Front half of a small camera head on a ward robot; 20 a year, in plain view, wiped with disinfectant. Datum: centre of the ball it turns on. x is across, h up, d forward from the joint with the rear half.

- Rear half at the joint: 36 wide, h = 9.5 to 44.5, domed top. Its 2.5 screw holes lie at (±6.5, 13.4) and (0, 39.6); their 2.2 mm thread-forming screws reach d = 4.5.
- Stud from the ball: 4 mm thick, ending at h = 15 in a collar 6 wide and 2 thick, with side flats 4.4 apart. Half of it lies in this part. The head must not turn or slip on it when staff aim the camera.
- Camera board: 30 × 18 × 1.2, centred at h = 26.5, d = 0.
- Lens: at (0, 26.5), in a holder on the board that is 13.6 thick and reaches d = 8. Its barrel is 12 mm thick up to d = 14.5, then widens to 14 mm and reaches d = 24.
- Six 5 mm LEDs with 5.8 flanges, soldered to the board, at (±12, 33), (±12.8, 26.5) and (±12, 20).

The head is a small shell packed with seats, and it is seen from close by. Sintered PA12 suits 20 a year. It is built face down, then painted in gloss.

- The face bulges 10.5 mm forward of the joint, with 1.6 mm walls.
- A 17 mm bezel stands out to 13.5 mm round the lens. Its 14.3 mm bore clears the lens holder and lets the barrel turn for focusing.
- The six LED holes are 6.0 mm at the face and widen inward, so the LEDs pass with their flanges when the board goes in from behind. With the upper and lower holes at h = 33 and 20, only 0.45 to 0.5 mm of wall would be left between neighbours, too thin for sintered PA12, which wants 0.8. So they stand 0.4 mm further out, at h = 33.4 and 19.6, which leaves 0.84 mm at the thinnest. The board's designer is asked to set these four LEDs out to match; the 3.6 mm of lead between board and flange bends that far, so the board itself can stay.
- Two ribs end 0.6 mm in front of the joint plane and bear on the board's face; the rear half holds it from behind.
- A block at the bottom has half of the stud's 4 mm bore, and a slot for the collar. The slot keeps the head from pulling off and from turning. Just 0.1 mm of play at each flat would let the head turn 3° either way on the stud, so the slot is drawn 4.2 mm wide, then filed to a push fit on the flats. The rear half's designer is asked for the same slot and fit.
- Screws come from the rear into 1.75 mm pilots, 5.6 mm deep, so no screw shows on the face.

The part in CadQuery (millimetres):

```python
"""Camera front. The origin is the ball's centre; h runs along +z, and d along -y."""

import math
import cadquery as cq

DRAFT = 1
SMALL = 2.2  # thread-forming screws
PILOT = {SMALL: 1.75}
STUD_D = 4
STUD_L = 15
COLLAR_L = 2
COLLAR_FLAT = 2.2
HEAD_W, HEAD_FRONT, HEAD_Z0, HEAD_Z1, HEAD_WALL = 36, 10.5, 9.5, 44.5, 1.6
HEAD_ACROSS, HEAD_ALONG = 60, 16  # radii of its top
LENS_Z = 26.5
LENS_D = 14
BEZEL_D = 17
BEZEL_FRONT = 13.5
LEDS = [(s * x, LENS_Z + z) for x, z in ((12, 6.9), (12.8, 0), (12, -6.9)) for s in (1, -1)]  # far enough apart for 0.8 of wall between their holes
HEAD_SCREWS = [(6.5, 13.4), (-6.5, 13.4), (0, 39.6)]


def lean(height, draft=DRAFT):
    return abs(height) * math.tan(math.radians(draft))


def peg(x, z, root, tip, d):
    """A round boss or hole, d across at its tip and wider toward its root."""
    cone = cq.Solid.makeCone(
        d / 2 + lean(tip - root), d / 2, abs(tip - root), cq.Vector(x, -root, z), cq.Vector(0, root - tip, 0)
    )
    return cq.Workplane(obj=cone)


def bar(x0, x1, z0, z1, root, tip):
    """A rib or pad, true at its tip and wider toward its root, which lies further forward."""
    wider = 2 * lean(root - tip)
    return (
        cq.Workplane("ZX", origin=((x0 + x1) / 2, -root, (z0 + z1) / 2))
        .rect(z1 - z0 + wider, x1 - x0 + wider)
        .extrude(root - tip, taper=DRAFT)
    )


def vault(r_across, r_along, half, axis_z):
    """A barrel along x, curved both ways."""
    edge = r_along - r_across + math.sqrt(r_across**2 - half**2)
    return (
        cq.Workplane("XY", origin=(0, 0, axis_z))
        .moveTo(-half, 0)
        .lineTo(-half, edge)
        .threePointArc((0, r_along), (half, edge))
        .lineTo(half, 0)
        .close()
        .revolve(360, (0, 0, 0), (1, 0, 0))
    )


def head(inset):
    """The front half of the head's body, or the room in it: half an almond in plan under a domed top."""
    half, edge = HEAD_W / 2 - 1.2 * inset, 1.5 - inset / 2
    front = HEAD_FRONT - inset
    z0, waist = HEAD_Z0 + inset, HEAD_Z1 - HEAD_ALONG
    top = vault(HEAD_ACROSS - inset, HEAD_ALONG - inset, 20, waist)
    lower = (
        cq.Workplane("YZ")
        .polyline([(-12, z0 + 0.5), (0, z0), (12, z0 + 0.5), (12, waist + 2), (-12, waist + 2)])
        .close()
        .extrude(19, both=True)
    )
    return (
        cq.Workplane("XY")
        .moveTo(-half, 0)
        .lineTo(-half, -edge)
        .threePointArc((0, -front), (half, -edge))
        .lineTo(half, 0)
        .close()
        .extrude(HEAD_Z1 + 1)
        .intersect(top.union(lower))
    )


# The front shell, with the stud's seat and the bosses
shell = head(0).cut(head(HEAD_WALL))
middle = head(HEAD_WALL / 2)
solids = [peg(x, z, 12, 0, 4.6) for x, z in HEAD_SCREWS]
solids.append(bar(-4.6, 4.6, HEAD_Z0, STUD_L + 1.4, 12, 0))
solids += [bar(x - 0.5, x + 0.5, LENS_Z - 8, LENS_Z + 8, 12, 0.6) for x in (8, -8)]  # ribs that hold the board
for solid in solids:
    shell = shell.union(solid.intersect(middle))

shell = shell.cut(cq.Workplane("XY").circle(STUD_D / 2).extrude(STUD_L))
shell = shell.cut(
    cq.Workplane("XZ")
    .center(0, STUD_L - COLLAR_L / 2)
    .rect(2 * (COLLAR_FLAT - 0.1), COLLAR_L + 0.1)
    .extrude(7.4)
)  # slot for the collar, filed to a push fit on its flats

# The bezel, and the holes for the lens, the LEDs and the screws
shell = shell.union(peg(0, LENS_Z, 5, BEZEL_FRONT, BEZEL_D).cut(middle))
shell = shell.cut(peg(0, LENS_Z, 0, BEZEL_FRONT, LENS_D + 0.3))
for x, z in LEDS:
    shell = shell.cut(peg(x, z, 0.2, HEAD_FRONT, 5.9))
shell = shell.cut(cq.Workplane("XZ").pushPoints(HEAD_SCREWS).circle(PILOT[SMALL] / 2).extrude(5.6))

result = shell
```
